Each side of a lift carriage hangs on a leaf chain that pulls up with 7.5 kN, through an M16 anchor 30 ahead of the carriage's back plate and 80 from the truck's centreline. The same bracket holds an M20 x 1.5 cable gland, 30 ahead and 121 from the centreline, and on the left side only, the M4 end of a height sensor's wire, which comes up from below 12 ahead and 85 from the centreline. A side cheek stands at 150. Make one design serve both sides, 400 pieces a year.

One flat plate carries all three. It is 83 wide, from 60 to 143 off centre, which leaves 7 to the cheek, and it reaches 52 ahead of the back plate, to which its rear edge is welded.

The chain's lever is 30. It pulls 20 from the plate's inner end, so only the width within 45 degrees of it is counted at the weld: 20 + 30 = 50. On a plate 20 thick the bending stress there is 7,500 x 30 / 3,333 = 68 MPa, a fifth of the 345 at which S355 of this thickness yields.

The anchor's hole is 17.5 and the gland has its own thread, 41 apart, so there is room for a spanner on both. A blind M4 thread, 8 deep, opens on the upper face. For the left side the plate is turned over: its holes then mirror, and the thread faces down to the wire. On the right it stays empty.

S355 plate is laser-cut and tapped. The two front corners have a radius of 15.

The part in build123d (millimetres):

```python
"""Chain lug. It anchors a chain and the fork cables. The left one is turned over, and the draw wire's end screws into it from below.

The right one is drawn: x runs back to the back plate's face at x = 190, y out from the truck's centreline, and z up from the lug's underside."""

import math
from build123d import *

CLEAR = {3: 3.4, 4: 4.5, 5: 5.5, 6: 6.6, 8: 9, 10: 11, 12: 13.5, 16: 17.5}  # clearance holes, ISO 273
PITCH = {3: 0.5, 4: 0.7, 5: 0.8, 6: 1, 8: 1.25, 10: 1.5, 12: 1.75, 16: 2}
GLAND_D = 20
PULLEY_Y = 121
RAIL_X = 107
ANCHOR_T = 20
CHAIN_Y = 80
CHAIN_R = 53
DRAW_WIRE_AT = (136, -85)
DRAW_WIRE_OUT = 42
BACK_X = 190
CHAIN_LUG = (138, 60, 143)


def span(u0, u1, v0, v1, r=0, mode=Mode.ADD):
    with Locations(((u0 + u1) / 2, (v0 + v1) / 2)):
        if r:
            RectangleRounded(abs(u1 - u0), abs(v1 - v0), r, mode=mode)
        else:
            Rectangle(abs(u1 - u0), abs(v1 - v0), mode=mode)


def holes(d, points):
    with Locations(*points):
        Circle(d / 2, mode=Mode.SUBTRACT)


def boss(d, start, way, length, mode=Mode.ADD):
    with Locations(Plane(start, z_dir=way)):
        Cylinder(d / 2, length, align=(Align.CENTER, Align.CENTER, Align.MIN), mode=mode)


def bore(d, start, way, depth):
    boss(d, start, way, depth, Mode.SUBTRACT)


def drilled(d, start, way, depth):
    """A blind hole that ends in the drill's point."""
    bore(d, start, way, depth)
    with Locations(Plane(Vector(start) + Vector(way) * depth, z_dir=way)):
        Cone(d / 2, 0, d / 2 / math.tan(math.radians(59)), align=(Align.CENTER, Align.CENTER, Align.MIN), mode=Mode.SUBTRACT)


def tapped(d, start, way, depth):
    """A blind thread; its core hole goes three pitches deeper."""
    drilled(round(d - PITCH[d], 1), start, way, depth + 3 * PITCH[d])
    bore(d, start, way, depth)


WIRE_HOOK, WIRE_THREAD = (DRAW_WIRE_AT[0] + DRAW_WIRE_OUT, -DRAW_WIRE_AT[1], ANCHOR_T), 8

with BuildPart() as plate:
    with BuildSketch() as flat:
        span(CHAIN_LUG[0], BACK_X, *CHAIN_LUG[1:])
        fillet(flat.vertices().group_by(Axis.X)[0], 15)
        holes(CLEAR[16], [(RAIL_X + CHAIN_R, CHAIN_Y)])
        holes(GLAND_D, [(RAIL_X + CHAIN_R, PULLEY_Y)])
    extrude(amount=ANCHOR_T)
    tapped(4, WIRE_HOOK, (0, 0, -1), WIRE_THREAD)

result = plate.part
```
